- Job: hold a sensor that watches for stairs behind a hospital robot. One sits at the left rear corner, one at the right.
- Fixes to a vertical steel face at the frame's rear, which spans 201 to 226 mm above the floor. The face is whole only to 2 mm outward of the screws' centre; beyond that is the open end of a square tube with 1.6 mm walls.
- The sensor is 31 × 21 × 12 mm and weighs 20 g. Two M3 screws, 25.4 mm apart, hold it, centred 166 mm above the floor and 8.5 mm behind that face.
- It must look down, 12° rearward and 23° outward.
- A body panel stands 33 mm behind the face. Toward the robot's corner it slants in, to 17 mm behind the face at 20 mm outward of the screws' centre. Its lower edge is 191 mm above the floor, and screws and screwdriver pass beneath it.
- Only the sensor's front side can be reached with a screwdriver.
- 40 a year, left and right together.

Two angles would normally mean two bends and a left and a right part. Here one bend of 12° gives the rearward look, and the hole pattern gives the outward look. Each tab has two pairs of holes about one centre, turned 23° either way, so the same piece serves both corners.

It is laser-cut from 1.9 mm steel, 40 mm wide. The upper leg rises 20 mm from the bend and overlaps the frame by 16 mm for the weld. That runs up the inner edge and along the inner 22 mm of the top edge, since the rest of the width lies over the tube's end; for a 20 g sensor it is ample. The bend lies 4 mm below the frame's lower edge, clear of it. The lower leg is 46 mm long and leaves over 6 mm of metal outside every hole. The 4.2 mm holes take press-in M3 nuts, since nobody can hold a nut behind.

The model, in CadQuery:

```python
"""Sensor tab. Carries a rear drop sensor. It has a pair of holes for each hand.

Its origin is the middle of the bend, on the frame's rear face and 197 above the floor; y points rearward and z up.
Left (-x) and right (+x) are as seen from ahead of the robot.
"""

import math
import cadquery as cq


def cos(degrees):
    return math.cos(math.radians(degrees))


def sin(degrees):
    return math.sin(math.radians(degrees))


def tan(degrees):
    return math.tan(math.radians(degrees))


STOUT = 1.9
CLINCH = {3: (4.2, 6.3, 1.5), 4: (5.4, 7.9, 2), 5: (6.4, 8.7, 2)}  # self-clinching nuts: shank, body, height
WELD_Z = 217
DROP_HOLES = 25.4
TAB_W = 40
TAB_KNEE_Z = 197
TAB_L = 46
TAB_SEAT = 32
TAB_LEAN, DROP_SPLAY = 12, 23  # degrees by which they look rearward and outward

TAB_FACE = cq.Plane(
    origin=(0, STOUT * cos(TAB_LEAN) + TAB_SEAT * sin(TAB_LEAN), STOUT * sin(TAB_LEAN) - TAB_SEAT * cos(TAB_LEAN)),
    xDir=(-1, 0, 0),
    normal=(0, cos(TAB_LEAN), sin(TAB_LEAN)),
)

near = [(TAB_L * sin(TAB_LEAN), -TAB_L * cos(TAB_LEAN)), (0, 0), (0, WELD_Z - TAB_KNEE_Z)]
far = [
    (near[0][0] + STOUT * cos(TAB_LEAN), near[0][1] + STOUT * sin(TAB_LEAN)),
    (STOUT, STOUT * tan(TAB_LEAN / 2)),
    (STOUT, WELD_Z - TAB_KNEE_Z),
]

tab = (
    cq.Workplane("YZ")
    .polyline(near + far[::-1])
    .close()
    .extrude(TAB_W / 2, both=True)
    # the bend, outside and inside
    .edges(cq.selectors.NearestToPointSelector((0, *near[1])))
    .fillet(2 * STOUT)
    .edges(cq.selectors.NearestToPointSelector((0, *far[1])))
    .fillet(STOUT)
    # a crossed pair of holes for each hand of sensor
    .copyWorkplane(cq.Workplane(TAB_FACE))
    .rarray(DROP_HOLES * cos(DROP_SPLAY), DROP_HOLES * sin(DROP_SPLAY), 2, 2)
    .hole(CLINCH[3][0], 2 * STOUT)
)

result = tab
```
